A reversible pump stands in a round chamber with two opposite outlets. One moving part must send all the water to one outlet or the other, according to the impeller's direction, with no drive of its own. Quantity: 50,000 a year.

Datum: the lower end of a fixed spindle on the chamber's axis, z up.
- Spindle: 6.6 mm, z = 0 to 10, then a shoulder. A screw with a 9 mm flange closes its lower end.
- Chamber: radius 49.8 at its narrowest; floor at z = -28; ceiling at z = 9 at radius 36.
- Outlets: centred at 90 and 270 degrees, each 33 degrees of the wall, up to z = 1.3.
- Impeller: radius 20.5, top at z = -1.5.
- Fixed stop rib: radius 36, from 116 to 244 degrees, lower edge at z = 4.6.
- Swirl: about 9 mN m at starting speed. Sandy, chlorinated water.

The swirl reverses with the impeller, so it can do the switching. I hang a cup round the impeller, open below, with one window. Acetal runs wet on the spindle without a bush, and injection moulding gives the thin wall.

A vane in the middle of the window catches the swirl. A knock on top, 20 degrees long, meets the ends of the stop rib: 360 - 128 - 20 = 212 degrees of swing, which is half a turn plus 16 degrees at each end. There the vane stands at the outlet's edge and leads the water out. The window is about 62 degrees wide, so it uncovers all but the last 1 to 2 mm of the outlet, while the wall covers the other.

The hub is 9.6 mm long with a 6.8 mm bore, and rests on the screw's flange with 0.4 mm end play. The rim hangs 1.5 mm above the floor, so sand can pass. The vane starts 2 mm outside the impeller.

The loose cup misses one need: it doesn't send all the water one way. Round the covered outlet it leaves 28 x 1.5 mm under the rim, 2 x 27 x 0.9 mm beside the wall and 28 x 0.6 mm above it: 42 + 49 + 17 = 108 mm², against about 800 mm² at the open outlet. So roughly a tenth of the water leaks out the wrong way. Tighter gaps would jam on sand. A rubber lip round the covered outlet would have to slide with the cup, and the swirl's 9 mN m is only 0.18 N at the wall. At a friction of 0.5 the lip could press with 0.36 N at most, or 3 mN on each of its 110 mm, which leaves nothing to spare for grit. So I have no sure cure within the brief, and put the choice to the lead engineer: the buyer must accept that loss before the mould is cut. If it won't do, each outlet needs a driven valve that closes on a rubber seat. That is more than one moving part, and a drive as well, so the buyer would have to change the brief first. The model still has the loose cup alone, without these valves.

The model, in build123d:

```python
"""Diverter."""

from functools import cache
from math import radians, tan
from build123d import *

DRAFT, FINE_DRAFT = 1.0, 0.6
THIN_WALL = 2.5
FLANGE_D = 9
THROAT_R = 50
DECK_Z = 132
IMPELLER_R = 20.5
DIVERTER_TOP = 163
WINDOW = 33
STOP_R = 36
STOP_ARC = 10
STOP_LAP = (1.6, 4.4)
JOURNAL_D, JOURNAL_Z, JOURNAL_TOP, END_PLAY, RIM_GAP = 6.6, 160, 170, 0.4, 1.5


def cone(d0, z0, d1, z1, x=0, y=0):
    """A round feature, d0 across at z0 and d1 at z1."""
    foot = Plane((x, y, z0), x_dir=(1, 0, 0), z_dir=(0, 0, z1 - z0))
    return Solid.make_cylinder(d0 / 2, abs(z1 - z0), foot) if d0 == d1 else Solid.make_cone(d0 / 2, d1 / 2, abs(z1 - z0), foot)


def boss(d, root, tip, x=0, y=0, draft=DRAFT):
    """A drafted boss or core pin, d across at its tip."""
    return cone(d + 2 * abs(tip - root) * tan(radians(draft)), root, d, tip, x, y)


def drafted(sketch, root, tip, draft=DRAFT):
    """A sketch drawn from root, where it is true, to tip, with its sides leaning in."""
    solids = []
    for face in sketch.faces():
        prism = Solid.extrude(Pos(0, 0, root) * face, (0, 0, tip - root))
        sides = [f for f in prism.faces() if abs(f.normal_at().Z) < 0.5]
        solids.append(prism.draft(sides, Plane((0, 0, root), z_dir=(0, 0, tip - root)), draft) if draft else prism)
    return solids[0] if len(solids) == 1 else Compound(solids)


def outline(points, r=0):
    """A polygon with its corners rounded."""
    with BuildSketch() as sketch:
        with BuildLine():
            Polyline(*points, close=True)
        make_face()
        if r:
            fillet(sketch.vertices(), r)
    return sketch.sketch


def oblong(x0, x1, y0, y1, r=0):
    return outline([(x0, y0), (x1, y0), (x1, y1), (x0, y1)], r)


def pad(x0, x1, y0, y1, root, tip, r=0, draft=DRAFT):
    """A drafted rib, block or pocket, true at its root."""
    return drafted(oblong(x0, x1, y0, y1, r), root, tip, draft)


def turned(points, arc=360):
    """A section (r, z) revolved about z, evenly to both sides of +x."""
    with BuildPart() as part:
        with BuildSketch(Plane.XZ):
            add(outline(points))
        revolve(axis=Axis.Z, revolution_arc=arc)
    return part.part.solid().rotate(Axis.Z, -arc / 2 if arc < 360 else 0)


def across(points, half, draft=0):
    """A section (x, z) drawn to both sides of y = 0."""
    with BuildPart() as part:
        add([drafted(outline(points), 0, way * half, draft) for way in (1, -1)] if draft else drafted(outline(points), -half, half, 0))
    return part.part.solid().rotate(Axis.X, 90)


def stop(half, width):
    """The knock's outline: an arc of radius STOP_R, width wide, half degrees to each side of +x."""
    with BuildSketch() as sketch:
        Circle(STOP_R + width / 2)
        Circle(STOP_R - width / 2, mode=Mode.SUBTRACT)
        add(outline([(0, 0), *[(2 * STOP_R, way * 2 * STOP_R * tan(radians(half))) for way in (-1, 1)]]), mode=Mode.INTERSECT)
    return sketch.sketch


@cache
def make_diverter():
    """A cup round the impeller. It hangs on the fixed spindle, on a screw's flange, clear of the floor.
    z = 160 here is the brief's z = 0, and the vane is drawn along +x.
    The swirl pushes on its vane and turns it to a stop, where the vane leads the water out through one duct"""
    r, foot, plate, top = THROAT_R - 0.8, DECK_Z + RIM_GAP, DIVERTER_TOP - THIN_WALL, JOURNAL_TOP - END_PLAY
    with BuildPart() as diverter:
        add(turned([(0, DIVERTER_TOP), (r - 0.8, DIVERTER_TOP), (r, plate), (r - 0.3, foot), (r - 2.4, foot), (r - 2.7, plate), (0, plate)]))
        reach = 2 * r * tan(radians(WINDOW))
        add(drafted(outline([(5, 0), (2 * r, -reach), (2 * r, reach)]), foot - 1, plate), mode=Mode.SUBTRACT)
        heel = IMPELLER_R + 2  # the vane's corner is cut back, as a lead-in for the impeller
        add(pad(heel, r - 0.2, -1.3, 1.3, plate, foot, draft=FINE_DRAFT) & across([(heel - 1, plate), (heel - 1, foot + 6), (heel + 3, foot), (r, foot), (r, plate)], 2))
        add([boss(JOURNAL_D + 4.4, DIVERTER_TOP, top), boss(FLANGE_D + 0.6, plate, JOURNAL_Z), drafted(stop(STOP_ARC, 3), DIVERTER_TOP, DIVERTER_TOP + STOP_LAP[1], FINE_DRAFT)])
        add([boss(JOURNAL_D + 0.2, top, JOURNAL_Z, draft=0.5), cone(JOURNAL_D + 1.2, top, JOURNAL_D + 0.2, top - 0.6)], mode=Mode.SUBTRACT)
    return diverter.part


result = make_diverter()
```
